Design the motor's half of a pin coupling that drives a vacuum pump 1:1. Positions in mm from the motor's flange face toward the pump.
- Motor shaft: 28 across and 60 long, with a 35 mm shoulder at 0 and an 8 × 7 key from 7 to 57. Nothing may rely on a thread in the shaft's end.
- Pump's half: its face is at 67. Six rubber sleeves, 20 across, stand out from it on an 80 circle and reach back to 47. The screw heads that hold them, 16 across, reach back to 40.
- Assembly: the motor is pushed on with its hub fitted, and the sleeves have to find their places by themselves.
- Load: 26.5 N m at 1,440 rpm, so 110 N a sleeve.
- Number needed: 2,000 a year.

The sleeves must slip in when the motor is pushed on, so each of the six holes is 20.5 mm wide and opens to 24 mm at its mouth. A sleeve can stand 2 mm off and still enter.

The hub sits on the shaft's shoulder and is 60 mm long. That leaves 7 mm to the pump's half, and the sleeves reach 13 mm into the holes. Less the chamfer, each presses with 110 / (20 × 11.2) = 0.5 MPa, little for rubber.

The flange is 110 mm across and 16 mm thick. The screw heads pass right through it and stand out 4 mm behind, so the holes go through and the boss is only 50 mm across, 7 mm clear of the heads.

An M8 set screw, 22 mm from the motor's face, presses on the key and keeps the hub from creeping off. The hub is cast in iron, then turned, keyed, drilled and blackened.

CAD program (OpenSCAD, mm):

```openscad
// Motor hub.

$fn = 192;

KEY_W = 8;
KEYWAY_TO = 17.3;
SHAFT_D = 28;
COUPLING_D = 110;
COUPLING_T = 16;
BOSS_D = 50;
MOTOR_HUB_L = 60;
SET_SCREW_D = 8;
SET_SCREW_Z = 22;
PINS = 6;
PIN_R = 40;
SLEEVE_HOLE = 20.5;
SLEEVE_MOUTH = 24;
CHAMFER = 1;
eps = 0.01;

function slope(length, angle) = length * tan(angle);

function ring(radius, count, start = 0) =
    [for (i = [0 : count - 1]) radius * [cos(start + i * 360 / count), sin(start + i * 360 / count)]];

PIN_HOLES = ring(PIN_R, PINS);

// Cutters go down from z = 0 and stand eps proud of it.
module bore(d, depth) {
    translate([0, 0, -depth])
        cylinder(d = d, h = depth + eps);
}

module lead_in(mouth, angle = 30) {
    translate([0, 0, -4])
        cylinder(r1 = mouth / 2 - slope(4, angle), r2 = mouth / 2 + slope(eps, angle), h = 4 + eps);
}

module hub(length) {
    difference() {
        rotate_extrude()
            polygon([
                [SHAFT_D / 2, 0],
                [BOSS_D / 2, 0],
                [BOSS_D / 2, length - COUPLING_T],
                [COUPLING_D / 2 - CHAMFER, length - COUPLING_T],
                [COUPLING_D / 2, length - COUPLING_T + CHAMFER],
                [COUPLING_D / 2, length - CHAMFER],
                [COUPLING_D / 2 - CHAMFER, length],
                [SHAFT_D / 2, length]
            ]);
        translate([0, -KEY_W / 2, -eps])
            cube([KEYWAY_TO, KEY_W, length + 2 * eps]);
    }
}

difference() {
    hub(MOTOR_HUB_L);
    for (p = PIN_HOLES)
        translate([p.x, p.y, MOTOR_HUB_L]) {
            bore(SLEEVE_HOLE, COUPLING_T + eps);
            lead_in(SLEEVE_MOUTH, 45);
        }
    translate([BOSS_D / 2, 0, SET_SCREW_Z])
        rotate([0, 90, 0])
            bore(SET_SCREW_D, BOSS_D / 2);
}
```
